One half of a toy gripper's palm, please; the other half mirrors it below z 0, but has no stop lug. x runs forward along the roll axis.

The housing carries the palm in bores of 11.25 mm (x 42–43.7) and 21.25 mm (x 65–66.6), and must keep it from pulling out forward. A gear with a 15.1 mm bore, flats 12.7 apart, sits at x 44.2–49.8. A fixed lug, 4.4 mm wide, stands beyond radius 13.3 just behind the front bore; turning stops there, ±160 degrees.

Inside: a gear motor, x 56–80, y ±5, z ±6, whose two leads come in through the neck; its 7.5 mm worm, x 82–94, thrusting 53 N either way; jaw axles at (88, ±12.25), with 19 mm gears to z 1.8, 10.8 mm shoulders to z 2.7, then 8 mm journals to z 8.25. Outside, idle links with 5.65 mm bores, z 8.25–11.25, pivot at (78.5, ±25.5). The other half's screw post, 4.6 mm, reaches z 6.4 at x 106.5. 20,000 a year.

Motor, worm and axles all have to be laid in, so the palm splits on the jaws' plane and this half is an ABS shell, 8 mm deep at the jaws with 1.6 mm walls. Behind them its round shoulder reaches z 19, and the neck is up to 4.5 mm thick under the gear.

The worm's 53 N would soon wear out a small gear motor. Two walls at x 81.8 and 94.2 take it instead, with 0.2 mm of play at each end of the worm. Other ribs box the motor in, but leave it 0.3 mm at each end, with the box's end faces at x 55.7 and 80.3 in both halves. With only 0.15 mm, unless its shaft had more than 0.1 mm of end play, the motor would meet its box first and take the thrust.

The neck is half a stepped shaft: a small tail journal, a flatted seat for the gear, and a 21 mm journal. Behind that journal a 26 mm flange keeps the palm in its housing. A lug on the flange reaches radius 16 and meets the fixed one.

The jaw axles run in bosses bored with the same taper as the journals. The idle links pivot on moulded 5.4 mm stubs that end at z 11.4, so a flanged screw holds each link without pinching it. One more screw at the front closes the palm.

CAD program (build123d, mm):

```python
"""Palm cap."""

from math import acos, atan2, cos, degrees, hypot, inf, radians, sin, tan
from build123d import *

WALL = 1.6
DRAFT = 1
RIB_DRAFT = 0.55
CLOSE_PLAY = 0.2
LEAD = 0.5  # lead-in chamfers
CORNER_R, ROOT_R = WALL / 2, WALL / 4  # inside corners: between walls, and at the roots of ribs and bosses
FLANGED = dict(d=2.6, head=7.6, high=2.4, pilot=1.9, boss=5.4, length=8)
PILOT_DEPTH = 8.6
WORM_M, WORM_R, WORM_L, WORM_TEETH = 0.5, 3.25, 12, 36
WORM_CENTRES = WORM_R + WORM_M * WORM_TEETH / 2
N20_W = 12
N20_H = 10
N20_L = 24


def polar(r, angle, about=(0, 0)):
    return about[0] + r * cos(radians(angle)), about[1] + r * sin(radians(angle))


def both(points):
    """Each point and its mirror image across y = 0."""
    return [(x, side * y) for x, y in points for side in (-1, 1)]


def mirrored(points):
    """A whole outline from its half above y = 0."""
    return [*points, *[(p[0], -p[1], *p[2:]) for p in reversed(points) if p[1]]]


def filled(edges):
    face = Face(Wire(edges))
    return face if face.normal_at().Z > 0 else -face


def outline(points):
    """A polygon; a third number rounds that corner."""
    corners = []
    for before, here, after in zip([points[-1], *points], points, [*points[1:], points[0]]):
        p = Vector(*here[:2])
        if len(here) < 3 or not here[2]:
            corners.append([p])
            continue
        a, b = (Vector(*before[:2]) - p).normalized(), (Vector(*after[:2]) - p).normalized()
        half = acos(a.dot(b)) / 2
        corners.append([p + a * (here[2] / tan(half)), p + (a + b).normalized() * (here[2] / sin(half) - here[2]), p + b * (here[2] / tan(half))])
    edges = []
    for corner, following in zip(corners, [*corners[1:], corners[0]]):
        edges += [Edge.make_three_point_arc(*corner)] if len(corner) == 3 else []
        edges += [Edge.make_line(corner[-1], following[0])] if (corner[-1] - following[0]).length > 1e-6 else []
    return filled(edges)


def arcs(points):
    """A closed chain of arcs through start, middle, end, middle, end and so on; None for a middle gives a line."""
    ends = [*points[2::2], points[0]]
    return filled([Edge.make_three_point_arc(a, m, b) if m else Edge.make_line(a, b) for a, m, b in zip(points[::2], points[1::2], ends)])


def rect(x0, x1, y0, y1, r=0):
    return outline([(x0, y0, r), (x1, y0, r), (x1, y1, r), (x0, y1, r)])


def disc(d, at=(0, 0)):
    return Pos(*at) * Rot(Z=37) * Face(Wire.make_circle(d / 2))


def discs(d, places):
    return [disc(d, at) for at in places]


def lobe(a, ra, b, rb):
    """Two circles and their tangents."""
    way = degrees(atan2(b[1] - a[1], b[0] - a[0]))
    touch = degrees(acos((ra - rb) / hypot(b[0] - a[0], b[1] - a[1])))
    return arcs([polar(ra, way + touch, a), polar(ra, way + 180, a), polar(ra, way - touch, a), None, polar(rb, way - touch, b), polar(rb, way, b), polar(rb, way + touch, b), None])


def prism(face, z0, z1, draft=RIB_DRAFT, on=Plane.XY):
    """The sketch at z0, drawn to z1 and narrowing on the way by its draft."""
    solid = Solid.extrude(Pos(Z=z0) * face, (0, 0, z1 - z0))
    if draft:
        sides = [f for f in solid.faces() if abs(f.normal_at().Z) < 0.5]
        solid = solid.draft(sides, Plane((0, 0, z0), z_dir=(0, 0, z1 - z0)), draft)
    return on.location * solid


def boss(faces, z0, z1, draft=RIB_DRAFT, on=Plane.XY, mode=Mode.ADD):
    add([prism(f, z0, z1, draft, on) for f in (faces if isinstance(faces, list) else [faces])], mode=mode)


def pocket(faces, z0, z1, draft=RIB_DRAFT, on=Plane.XY):
    boss(faces, z0, z1, draft, on, Mode.SUBTRACT)


def rib(faces, tip, root, on=Plane.XY):
    """Inside a room that is being cut: what is left standing, drawn at its tip."""
    pocket(faces, tip, root, -RIB_DRAFT, on)


def hole(d, places, z0, z1, on=Plane.XY):
    """Of that diameter at z0; a deep one widens toward z1, so that its core pin draws."""
    pocket(discs(d, places), z0, z1, -RIB_DRAFT * (abs(z1 - z0) > 5.5), on)


def pilot(screw, places, mouth, way, on=Plane.XY, depth=PILOT_DEPTH):
    """For a tapping screw that enters at the mouth and goes that way along z."""
    hole(screw["pilot"], places, mouth + way * depth, mouth - way * 0.5, on)


def inset(face, by):
    return filled(face.outer_wire().offset_2d(-by, kind=Kind.INTERSECTION).edges()) if by else face


def spigot(face, root, tip, lead=LEAD):
    """Straight, with a lead-in at its tip."""
    neck = tip - lead * (1 if tip > root else -1)
    boss(face, root, neck, 0)
    boss(face, neck, tip, 45)


def softened(solid, at, r):
    """Rounds the edges of the face at that height."""
    return solid.fillet(r, [e for e in solid.edges() if abs(e.center().Z - at) < 1e-4])


def inside_corners(shape, r):
    """The edges at which two faces meet in a hollow of 30 degrees or more, and are both wide enough for that radius; each with the way that it opens."""
    sides, corners = {}, []
    for face in shape.faces():
        for edge in face.edges():
            sides.setdefault(edge, []).append(face)
    for edge, faces in sides.items():
        at, along = edge @ 0.5, edge % 0.5
        first, last = (face.normal_at(at) for face in (faces[0], faces[-1]))
        if first.cross(last).dot(along) < -0.5 and all(face.distance_to(at + way * 2 * r) < 0.9 * r for face, way in zip(faces, (first.cross(along), along.cross(last)))):
            corners.append((edge, first + last))
    return corners


def cove(part, r, x=(-inf, inf), y=(-inf, inf), z=(-inf, inf), opening=0):
    """Rounds the inside corners that lie wholly within these spans. opening: 1 or -1 takes only those that open up or down."""
    within = lambda box: all(min(span) - 0.01 < low and high < max(span) + 0.01 for low, high, span in zip(box.min, box.max, (x, y, z)))
    fillet([edge for edge, way in inside_corners(part.part, r) if way.Z * opening >= 0 and within(edge.bounding_box())], r)


def turned(profile, on=Plane.XY, mode=Mode.ADD):
    """Revolves a profile of (radius, height, corner radius) about the plane's z."""
    revolve(on.location * Rot(Z=37) * Rot(X=90) * outline(profile), Axis(on.origin, on.z_dir), mode=mode)


def along_x(y=0, z=0, x=0):
    """Sketch coordinates are (y, z)."""
    return Plane((x, y, z), x_dir=(0, 1, 0), z_dir=(1, 0, 0))


NECK_D, NECK_X, NECK_FLANGE, NECK_TAIL_D, NECK_TAIL, NECK_FLATS, NECK_SEAT_D = 21, 50, (62.4, 64.4), 11, 40, 12.6, 15
ROLL_X = (44.2, 49.8)
ROLL_STOP = 2.2  # half the width of the lug on the palm's neck, and of the housing's fixed lug that stops it


def n20_section(play=0.0):
    return rect(-N20_H / 2 - play, N20_H / 2 + play, -N20_W / 2 - play, N20_W / 2 + play)


PALM_HALF, PALM_X, PALM_R, PALM_SCREW = 8, 67.4, 19, (106.5, 0)
INNER_PIVOT = (88, WORM_CENTRES)
PIVOT_STEP = (-9.5, 13.25)
OUTER_PIVOT = (INNER_PIVOT[0] + PIVOT_STEP[0], INNER_PIVOT[1] + PIVOT_STEP[1])
STUB_D = 5.4
STUB_END = 11.4
JAW_JOURNAL = 8
JAW_MOTOR_X = 80
JAW_FACE = 2.7
PALM = mirrored([(112, 0, 4.2), (109, 5.2, 3), (102, 6.4, 2.5), (99.8, 13, 3), (97, 21, 6), (83, 30.5, 4), (73.5, 30.5, 4), (73.5, 14)])
NECK_BORE = 6


def palm_half():
    r = NECK_D / 2
    with BuildPart() as part:
        add(softened(prism(outline(PALM), 0, PALM_HALF, DRAFT), PALM_HALF, 0.8))
        turned([(0, NECK_TAIL - 0.2), (NECK_TAIL_D / 2, NECK_TAIL), (NECK_TAIL_D / 2, ROLL_X[0] - 0.1), (NECK_SEAT_D / 2, ROLL_X[0]), (NECK_SEAT_D / 2, NECK_X), (r, NECK_X + 0.1), (r, NECK_FLANGE[0]), (13, NECK_FLANGE[0] + 0.1), (13, NECK_FLANGE[1] - 0.1), (r, NECK_FLANGE[1]),
                (r, PALM_X - 0.2), (PALM_R, PALM_X + 0.2), (PALM_R, 70.4), (7, 82), (0, 82)], along_x())
        with BuildPart(mode=Mode.SUBTRACT):
            add(softened(prism(inset(outline(PALM), WALL), -1, PALM_HALF - WALL, DRAFT), PALM_HALF - WALL, CORNER_R))
            turned([(0, NECK_TAIL - 1), (NECK_BORE / 2, NECK_TAIL - 1), (NECK_BORE / 2, NECK_X + 1.6), (r - WALL, NECK_X + 2), (r - WALL, PALM_X + 1.5), (PALM_R - 1.1, PALM_X + 1.9, ROOT_R), (5.5, 81), (0, 81)], along_x())
            rib(discs(JAW_JOURNAL + 2.6, both([INNER_PIVOT])), JAW_FACE + 0.3, 20)
            rib([lobe(at, 2.7, (at[0] - 2, at[1] * 1.1), 2.7) for at in both([OUTER_PIVOT])], -2, 20)
            ends = INNER_PIVOT[0] - WORM_L / 2 - 0.2, INNER_PIVOT[0] + WORM_L / 2 + 0.2  # thrust faces for the worm
            rib([rect(ends[1], ends[1] + 1.4, -3.5, 3.5), rect(ends[1] + 1, ends[1] + 8, -0.7, 0.7)], -2, 20)
            rib([rect(JAW_MOTOR_X + 0.3, ends[0], -4.2, 4.2), *[rect(JAW_MOTOR_X - N20_L - 1.4, JAW_MOTOR_X - N20_L - 0.3, side * 2.5, side * 12) for side in (-1, 1)],  # more room than the worm has, so the motor takes no thrust
                 rect(60, 61.3, -12, 12), rect(73.6, 75.4, -22, 22)], -2, 20)
            boss(n20_section(0.03), JAW_MOTOR_X - N20_L - 0.05, JAW_MOTOR_X + 0.05, 0, along_x())
            boss(lobe((0, 0), 2.2, (0, -3), 2.3), JAW_MOTOR_X - 1, JAW_MOTOR_X + 2, 0, along_x())
        split(bisect_by=Plane.XY, keep=Keep.TOP)
        for span in ((NECK_X, 74), (JAW_MOTOR_X, inf)):
            cove(part, ROOT_R, x=span, y=(-PALM_R, PALM_R), opening=-1)
        pocket(rect(NECK_TAIL, NECK_X - 0.15, -9, 9), NECK_FLATS / 2, r, -DRAFT)
        for at in both([OUTER_PIVOT]):
            spigot(disc(STUB_D, at), PALM_HALF - 0.5, STUB_END, 0.3)
        pilot(FLANGED, both([OUTER_PIVOT]), STUB_END, -1)
        pocket(discs(JAW_JOURNAL + CLOSE_PLAY, both([INNER_PIVOT])), JAW_FACE, PALM_HALF + 0.5, DRAFT)  # tapered as the axle is
    return part.part


with BuildPart() as part:
    add(palm_half())
    boss(rect(NECK_FLANGE[0] + 0.15, NECK_FLANGE[1] - 0.15, -ROLL_STOP, ROLL_STOP), 12, 16)
    hole(FLANGED["d"] + 0.3, [PALM_SCREW], PALM_HALF - 3, PALM_HALF + 1)

result = part.part
```
